Each of the two lid hinges on our centrifuge comes up through an opening in the deck, and spilt liquid can run down there onto mains parts. Catch it and lead it outward.

Take the hinge's middle as the sideways datum, the inner face of the housing's rear flange as the depth datum, and the flange's lower edge as height zero. The opening is 56 mm long, reaches 12 mm forward of the flange and lies 53 mm up. Under it the flange is flat and 72 mm wide. The hinge leaf's lower edge hangs at height 15. Mains parts below extend to 8 mm outward of the hinge's middle. The drain in the base is 30 mm outward, 27 mm forward and 185 mm down.

The liquid may be sample, water or 70% ethanol. One part should serve left and right: 6,000 a year.

A short open channel is enough, because the liquid only has to be carried sideways past the mains parts. It is 1.52 mm DC01 sheet with a floor and three walls, laser-cut, bent three times and welded at two corners.

The channel is 17.5 mm wide inside, against an opening that reaches 12 mm forward, and 72 mm long, so it extends 8 mm beyond the opening at each end. Its outer end lies 36 mm from the hinge's middle. Liquid therefore drops 28 mm beyond the last mains part, near the drain.

The rear wall lies flat on the housing's flange and is spot-welded there. The channel is tilted 3° as it is welded, which gives 72 x tan 3° = 3.8 mm of fall. The lower end is open; the upper end has a wall 10 mm high, folded up from the floor and welded shut at its corners. Without that wall the end would lie only 8 x tan 3° = 0.4 mm higher than the floor under the opening's inner edge, and a spill that lands there could run back out of it onto the mains parts. The front wall is 12.5 mm high like the rear one, so the same piece is turned end for end to serve left and right. The corner welds are ground flush outside, so that either long wall can lie flat on the flange. The rear wall rises 12.5 mm above the flange's lower edge and still passes under the hinge leaf when tilted. Powder coating follows welding, so that the paint seals the lap between the two sheets.

CAD program (OpenSCAD, mm):

```openscad
// Gutter. Lies under a hinge's opening and falls outward: spills pass the mains parts and leave by a drain in the base.
// Its upper end is closed; turned end for end, it serves the other hinge.

$fn = 96;

SHEET = 1.52;
GUTTER = [19, 72];

width = GUTTER[0];
length = GUTTER[1];
m = SHEET / 2;
side_wall = 12.5;
end_wall = 10;

// The space between the bends' centres, carried on above the walls.
module core() {
    translate([-width + SHEET, 2 * SHEET - m])
        square([width - 3 * SHEET, side_wall]);
}

// The same space seen from the side, carried on past the open end.
module side_core() {
    translate([-2 * length, 2 * SHEET - m])
        square([2.5 * length - 2 * SHEET, 2 * side_wall]);
}

// That space as a solid, grown by r; its bends meet at the welded corners.
module grown(r) {
    intersection() {
        rotate([90, 0, 0])
            linear_extrude(height = 2 * length, center = true)
                offset(r = r) core();
        rotate([90, 0, 90])
            linear_extrude(height = 3 * width, center = true)
                offset(r = r) side_core();
    }
}

// The bent sheet; the inside radius is one thickness.
module folded() {
    difference() {
        grown(2 * SHEET);
        grown(SHEET);

        // Trim the walls to their heights.
        translate([-2 * width, -2 * length, side_wall])
            cube([3 * width, 4 * length, side_wall]);
        translate([-2 * width, length / 2 - 2 * SHEET, end_wall])
            cube([3 * width, length, side_wall]);

        // Cut the open end to length.
        translate([-2 * width, -2 * length, -width])
            cube([3 * width, 1.5 * length, 3 * width]);
    }
}

folded();
```
